Close the open rear end of a drone's battery case and give it a handle for a gloved hand. Heights count from the tray, depths back from the case's end. The case is 139 mm wide, from 2 to 98 mm high, with four screw ears at x = ±73.5, heights 15 and 85 mm. Two 1.9 kg packs, centred at x = ±32.5, end 1 mm inside it; a 5 mm foam pad, 50 x 24 mm at height 21, sits behind each. A latch bolt, 6 mm high, stands 34.5 mm back and must hold the lid. Inside go 6 mm leads with their bends and a protection board. A panel socket with a 24 x 12 mm body faces back at x = 40, height 62. The battery weighs 4.2 kg; packs may vent gas. 100 a year.

A box, a handle and inner supports in one piece would need a complex mould, so at 100 a year I sinter it in PA12. The latch sets the depth at 34 mm, which leaves 0.5 mm of play and room for the leads to bend. Walls are 2 mm.

Behind each pad stands a buffer plate, 50 mm wide and 31 mm high, with two ribs to the back wall. A sliding pack then presses foam and ribs, not the leads. Four 4 mm ears take the screws outside the case, clear of the packs. Six slots in the floor let gas out downward, away from rain.

The handle's opening is 111 x 45 mm. Its bar is 10 x 12 mm: lifted at mid-span, 41 N gives 41 x 111 / 4 = 1,140 N mm, or about 7 MPa. The edges are rounded by 3 mm for the hand. The socket's opening is 24.2 x 12.2 mm.

The model, in build123d:

```python
"""Battery lid."""

from functools import cache
from build123d import *

CASE_W = 139
CASE_H = 98
CASE_L = 204
CASE_WALL = 2
LID_L = 34
CASE_FLOOR, CASE_RIB, CASE_BACK = 2, 3, CASE_L + LID_L
CASE_MIDDLE = (CASE_FLOOR + CASE_H) / 2
EAR_X = 73.5
EAR_Z = (15, 85)
EAR_D = 8
LID_EAR = 4
CASE_SCREWS = [(side * EAR_X, z) for side in (-1, 1) for z in EAR_Z]
PACK = (60, 193, 82)
FOAM_T = 5
END_PAD = (50, 24)
END_PAD_Z = (21, 79)
PACK_X, PACK_FRONT = (PACK[0] + FOAM_T) / 2, CASE_RIB + CASE_WALL + FOAM_T
PACK_END = PACK_FRONT + PACK[1]
HANDLE = (111, 45)
HANDLE_BAR = (10, 12)
HANDLE_Z = 30
PLUG_AT = (40, 62)
HANG = (Align.CENTER, Align.CENTER, Align.MAX)


def bore(d, depth):
    """A flat-bottomed hole down from each of the present locations."""
    Cylinder(d / 2, depth, align=HANG, mode=Mode.SUBTRACT)


def facing(origin, way, x=None):
    """A place whose z axis points along way."""
    return Plane(origin, x_dir=x, z_dir=way).location


def case_section(y, inset=0):
    with BuildSketch(Plane.XZ.offset(-y)) as section:
        with Locations((0, CASE_MIDDLE)):
            RectangleRounded(CASE_W - 2 * inset, CASE_H - CASE_FLOOR - 2 * inset, 3 - inset)
    return section.sketch


def case_ears():
    with BuildSketch(Plane.XZ.offset(-CASE_L)) as ears:
        with Locations(*[(0, z) for z in EAR_Z]):
            SlotCenterToCenter(2 * EAR_X, EAR_D)
    return ears.sketch


@cache
def make_battery_lid():
    """Deep enough for the leads' bends. z = 0 is the tray, y = 0 the case's front; the case's end, where depths start, is y = 204"""
    buffer, high = PACK_END + FOAM_T, END_PAD_Z[0] + END_PAD[1] / 2 - CASE_FLOOR
    with BuildPart() as lid:
        extrude(case_section(CASE_L), amount=-LID_L)
        extrude(case_ears(), amount=-LID_EAR)
        extrude(case_section(CASE_L, CASE_WALL), amount=CASE_WALL - LID_L, mode=Mode.SUBTRACT)
        with Locations(*[facing((x, CASE_L + LID_EAR, z), (0, 1, 0)) for x, z in CASE_SCREWS]):
            bore(3.2, LID_EAR)
        with Locations((-PACK_X, buffer, CASE_FLOOR), (PACK_X, buffer, CASE_FLOOR)):  # a buffer with two ribs behind each pack
            Box(END_PAD[0], CASE_WALL, high, align=(Align.CENTER, Align.MIN, Align.MIN))
            with GridLocations(END_PAD[0] - 20, 0, 2, 1):
                Box(CASE_WALL, CASE_BACK - buffer, high, align=(Align.CENTER, Align.MIN, Align.MIN))
        with BuildSketch(Plane.XY.offset(CASE_FLOOR)):  # vents, in the floor
            with Locations((-PACK_X, CASE_BACK - 14), (PACK_X, CASE_BACK - 14)):
                with GridLocations(0, 6, 1, 3):
                    SlotOverall(22, 2.5)
        extrude(amount=CASE_WALL, mode=Mode.SUBTRACT)
        with BuildSketch(Plane.XY.offset(HANDLE_Z)):  # a handle for a gloved hand
            with Locations((0, CASE_BACK)):
                RectangleRounded(HANDLE[0] + 2 * HANDLE_BAR[0], 2 * (HANDLE[1] + HANDLE_BAR[0]), 10 + HANDLE_BAR[0])
                RectangleRounded(HANDLE[0], 2 * HANDLE[1], 10, mode=Mode.SUBTRACT)
            split(bisect_by=Plane.XZ.offset(-CASE_BACK), keep=Keep.BOTTOM)
        extrude(amount=HANDLE_BAR[1])
        fillet([edge for edge in lid.edges() if edge.center().Y > CASE_BACK + 1 and edge.bounding_box().size.Z < 0.01], 3)
        with Locations((PLUG_AT[0], CASE_BACK, PLUG_AT[1])):
            Box(24.2, 6, 12.2, mode=Mode.SUBTRACT)
    return lid.part


result = make_battery_lid()
```
